One side of a robot's wrist pivots on this piece, and a drive shaft runs through it. Zero is the outer face of the wrist's cheek, outward positive. 400 a year.

- Cheek: 62 mm H7 bore, six tapped M3 on a 69 mm circle.
- Pivot: ball bearing 75 × 95 × 10 mm, from 4 to 14 mm. Its inner ring is tight here; its outer ring floats in the forearm and needs 0.5 mm of axial freedom, but must not come out.
- Shaft: two bearings 10 × 19 × 5 mm, from 9 to 14 and 26 to 31 mm, outer rings sliding; a seal 10 × 16 × 4 mm between them keeps bevel-gear grease from a belt.
- Belt pulley: turns from 23 mm outward, with a 28 mm recess, 9 mm deep, round the axis.

The load is about 300 N radially, with no torque. A bevel pinion's 12 mm hub turns inside, out to 6 mm, and its wheel's teeth reach to −2.5 mm.

The pivot and the shaft must share one axis, so I turn the piece from C45. The spigot, the 75 mm seat and the inner 19 mm seat are cut in one chucking.

A 3 mm spigot centres it in the cheek. The pivot bearing presses on up to an 80 mm shoulder, which touches the inner ring alone. Half a millimetre further out a 90 mm collar begins; it shuts the outer ring in and leaves its float. Six long M3 screws pass through the whole 17 mm flange.

Beyond the collar a nose of 26 mm reaches into the pulley's recess to 31 mm and carries the outer shaft bearing right under the belt, so the pull does not overhang. Its wall is 3.5 mm. Inside, a 14 mm lip backs the inner bearing and the seal has a 16 mm seat. The inner end opens to 50 mm, well clear of both bevel gears.

CAD program (build123d, mm):

```python
"""Trunnion. Near pivot of the wrist; the bevel shaft runs inside it."""

import math
from typing import NamedTuple
from build123d import *

CUT = Mode.SUBTRACT
METRIC = {3: (0.5, 3.4, 5.5, 2.5), 4: (0.7, 4.5, 7, 3), 5: (0.8, 5.5, 8.5, 4), 6: (1, 6.6, 10, 5),
          8: (1.25, 9, 13, 6), 10: (1.5, 11, 16, 8), 12: (1.75, 13.5, 18, 10)}
LEAD = 0.8  # lead-in chamfer of every seat
SLIP = 0.02  # a pilot is h7, this much under its H7 seat
PRESS = 0.01


def across(x, y=0, z=0, way=1):
    """A plane square to x; drawn on with (y, z) when it looks toward +x."""
    return Plane((x, y, z), x_dir=(0, 1, 0), z_dir=(way, 0, 0))


def point(frame, x=0, y=0, z=0):
    return [round(c, 3) for c in (frame * Pos(x, y, z)).position]


def polar(r, angle):
    return r * math.cos(math.radians(angle)), r * math.sin(math.radians(angle))


def ring(d, angles, first=0):
    """Spots on a bolt circle: so many evenly spaced from the first angle, or at the listed angles."""
    if isinstance(angles, int):
        angles = [360 * k / angles for k in range(angles)]
    return [polar(d / 2, first + a) for a in angles]


def contour(points):
    """A closed outline through (u, v), or (u, v, radius) where the corner is rounded."""
    spots, runs = [Vector(*p[:2]) for p in points], []
    for k, p in enumerate(points):
        here = spots[k]
        if len(p) == 2:
            runs.append([here])
            continue
        back, on = (spots[k - 1] - here).normalized(), (spots[(k + 1) % len(spots)] - here).normalized()
        half = math.radians(back.get_angle(on)) / 2
        crown = here + (back + on).normalized() * (p[2] / math.sin(half) - p[2])
        runs.append([here + back * p[2] / math.tan(half), crown, here + on * p[2] / math.tan(half)])
    return joined(runs)


def joined(runs):
    """A face bounded by corners and three-point arcs, with straight lines between them."""
    edges = []
    for run, following in zip(runs, runs[1:] + runs[:1]):
        if len(run) == 3:
            edges.append(Edge.make_three_point_arc(*run))
        if (following[0] - run[-1]).length > 1e-6:
            edges.append(Edge.make_line(run[-1], following[0]))
    face = Face(Wire(edges))
    return face if face.normal_at().Z > 0 else -face


def turned(points, plane=Plane.XY, mode=Mode.ADD):
    """Revolves a profile of (radius, height) about the plane's normal."""
    return revolve(plane.location * (Plane.XZ * contour(points)), Axis(plane.origin, plane.z_dir), mode=mode)


class Bore(NamedTuple):
    """A machined seat: its mouth, looking out of the metal; diameter, depth and lead-in."""
    mouth: Plane
    d: float
    depth: float
    lead: float = LEAD


class Bolts(NamedTuple):
    """A screwed joint: a place for each screw on the joint face, looking toward its head; thread, length and grip."""
    places: list
    m: int
    length: float
    grip: float

    @property
    def tapped(self):
        return math.ceil(self.length - self.grip + 2 * METRIC[self.m][0])

    @property
    def drilled(self):
        return math.ceil(self.tapped + 2.5 * METRIC[self.m][0])

    def within(self, frame):
        """The same joint in the coordinates of a piece that stands at frame."""
        return self._replace(places=[frame.inverse() * p for p in self.places])

    def offset(self, height):
        return self._replace(places=[p * Pos(0, 0, height) for p in self.places])

    def heads(self, link=Location()):
        return [link * p * Pos(0, 0, self.grip) for p in self.places]

    def threads(self, depth=None):
        return [{"male": False, "d": self.m, "pitch": METRIC[self.m][0], "from": point(p), "to": point(p, z=-(depth or self.tapped))} for p in self.places]


def bolts(face, spots, m, length, grip, way=1):
    """Screws at spots of a face; with way -1 their heads lie behind it."""
    return Bolts([face.location * Pos(u, v) * Rot(90 - 90 * way, 0, 0) for u, v in spots], m, length, grip)


def holes(points, places):
    hole = Solid.revolve(Plane.XZ * contour(points), 360, Axis.Z)
    add([place * hole for place in places], mode=CUT)


def clear(joint, sink=0, sink_d=None, below=0):
    """Clearance holes through the grip, with a counterbore of that depth above it."""
    r, head = METRIC[joint.m][1] / 2, (sink_d or METRIC[joint.m][2] + 2) / 2
    top = [(head, joint.grip), (head, joint.grip + sink)] if sink else []
    holes([(0, -below), (r, -below), (r, joint.grip), *top, (0, joint.grip + sink)], joint.places)


NOSE_X = 78
BEARING_5, BEARING_5_FLOAT = (75, 95, 10), 0.5
CHEEK_OUT = 64
CHAMBER = Bore(across(CHEEK_OUT), 62, 40)  # for the bevel gears
TRUNNION = CHAMBER.mouth.location
TRUNNION_SHOULDER = (80, NOSE_X - CHEEK_OUT, NOSE_X - CHEEK_OUT + BEARING_5_FLOAT)  # bears on the inner ring alone; the collar beyond it shuts the outer ring in
TRUNNION_SPIGOT, TRUNNION_COLLAR, TRUNNION_NOSE = 3, (90, TRUNNION_SHOULDER[2], TRUNNION_SHOULDER[1] + 3), (26, 31)
TRUNNION_BOLTS = bolts(CHAMBER.mouth, ring(69, 6, 30), 3, 25, TRUNNION_COLLAR[2])
BEARING_6A, BEARING_6A_Z = (10, 19, 5), (9, 26)
SEAL_6C = (BEARING_6A[0], 16, 4)  # between them, keeps the grease from the belt
BREAK = 0.5  # chamfer on turned edges


def stepped(outside, inside):
    """The profile of a turned piece from its outer and inner steps (d, from, to), with the ends chamfered."""
    def side(steps, way):
        points = [(d / 2, z) for d, z0, z1 in steps for z in (z0, z1)]
        (r0, z0), (r1, z1) = points[0], points[-1]
        return [(r0 - way * BREAK, z0), (r0, z0 + BREAK), *points[1:-1], (r1, z1 - BREAK), (r1 - way * BREAK, z1)]
    return side(outside, 1) + (side(inside, -1) if inside else [(0, outside[0][1]), (0, outside[-1][2])])[::-1]


TRUNNION_LIP = (BEARING_6A_Z[0] + BEARING_6A[2], BEARING_6A_Z[1] - SEAL_6C[2] - 1)
TRUNNION_STEPS = ([(CHAMBER.d - SLIP, -TRUNNION_SPIGOT, 0), (BEARING_5[0] + PRESS, 0, TRUNNION_SHOULDER[1]), TRUNNION_SHOULDER, TRUNNION_COLLAR,
                   (TRUNNION_NOSE[0], TRUNNION_COLLAR[2], TRUNNION_NOSE[1])],
                  [(50, -TRUNNION_SPIGOT, 6), (BEARING_6A[1], 6, TRUNNION_LIP[0]), (14, *TRUNNION_LIP), (SEAL_6C[1], TRUNNION_LIP[1], BEARING_6A_Z[1]),
                   (BEARING_6A[1], BEARING_6A_Z[1], TRUNNION_NOSE[1])])

with BuildPart() as trunnion:
    turned(stepped(*TRUNNION_STEPS))
    clear(TRUNNION_BOLTS.within(TRUNNION))

result = trunnion.part
```
